- Rear corner upright of a dicing saw's upper frame, whose rails and ties are mild-steel tube. 400 a year.
- Heights are from its foot, which stands on a rail 25.4 wide, flush outside. The roof's underside lies at 842.5.
- Cross ties, 50.8 tall, meet its inner side with their tops at 664 and 842.5. A top rail meets its front at 842.5.
- Left one: two panel bosses on the outer side, at 54 and 704. Right one: a latch stub on the front, centred at 766.
- Rear panels lie against its back. Their M4 screws come in 12.7 from the outer side, at 24, 224, 269, 544 and 819.
- On the left, a mist hose 74.9 across runs past the inner side, its axis 65 from the outer side and 172 up.
- Load: a 300 N sideways push at the top, shared by four uprights.
- Dry, 20 to 25 °C.

The mist hose decides the width. Its near side lies 65 − 37.4 = 27.6 from the upright's outer side, so a tube 25.4 wide clears it by 2.2, where a square one of 50.8 would stand in its way. The tube is therefore 25.4 × 50.8, with the narrow side across the machine.

A wall of 2 is enough. With both ends held, each upright takes 75 N × 842 / 2 = 31.6 N·m, and a section modulus of about 2,370 mm³ makes that 13 MPa.

S235 tube is sawn square to 842.5, so that it stands flat on its rail and ends level with the ties' tops. It is welded, then powder-coated with the frame.

Five holes of 6 in the back take M4 rivet nuts, because 2 mm of wall would hold under three turns of thread. They lie on the middle line, where sideways bending hardly stresses the wall.

The model, in FreeCAD:

```python
"""Rear upright."""

import FreeCAD as App
import Part
from FreeCAD import Vector

BACK = Vector(0, 1, 0)
SHEET = 1.52
TUBE = 50.8
SLIM, SLIM_WALL, SLIM_CORNER = 25.4, 2, 3
HEIGHT = 1600
DECK_Z = 756
FRAME_TOP = HEIGHT - SHEET
RIVET_NUT_D = {3: 5, 4: 6, 5: 7}
REAR_SCREW_D = 4
REAR_SCREW_ZS = (780, 980, 1025, 1300, 1575)


def rounded_bar(width, depth, length, corner):
    """An upright bar, centred on Z, with rounded corners."""
    bar = Part.makeBox(width, depth, length, Vector(-width / 2, -depth / 2, 0))
    return bar.makeFillet(corner, [e for e in bar.Edges if e.BoundBox.ZLength > length / 2])


length = FRAME_TOP - DECK_Z
outside = rounded_bar(SLIM, TUBE, length, SLIM_CORNER)
inside = rounded_bar(SLIM - 2 * SLIM_WALL, TUBE - 2 * SLIM_WALL, length, SLIM_CORNER - SLIM_WALL)
upright = outside.cut(inside)

# Holes for the rivet nuts, through the back wall only
for z in REAR_SCREW_ZS:
    hole = Part.makeCylinder(RIVET_NUT_D[REAR_SCREW_D] / 2, TUBE, Vector(0, 0, z - DECK_Z), BACK)
    upright = upright.cut(hole)

result = upright
Part.show(result)
```
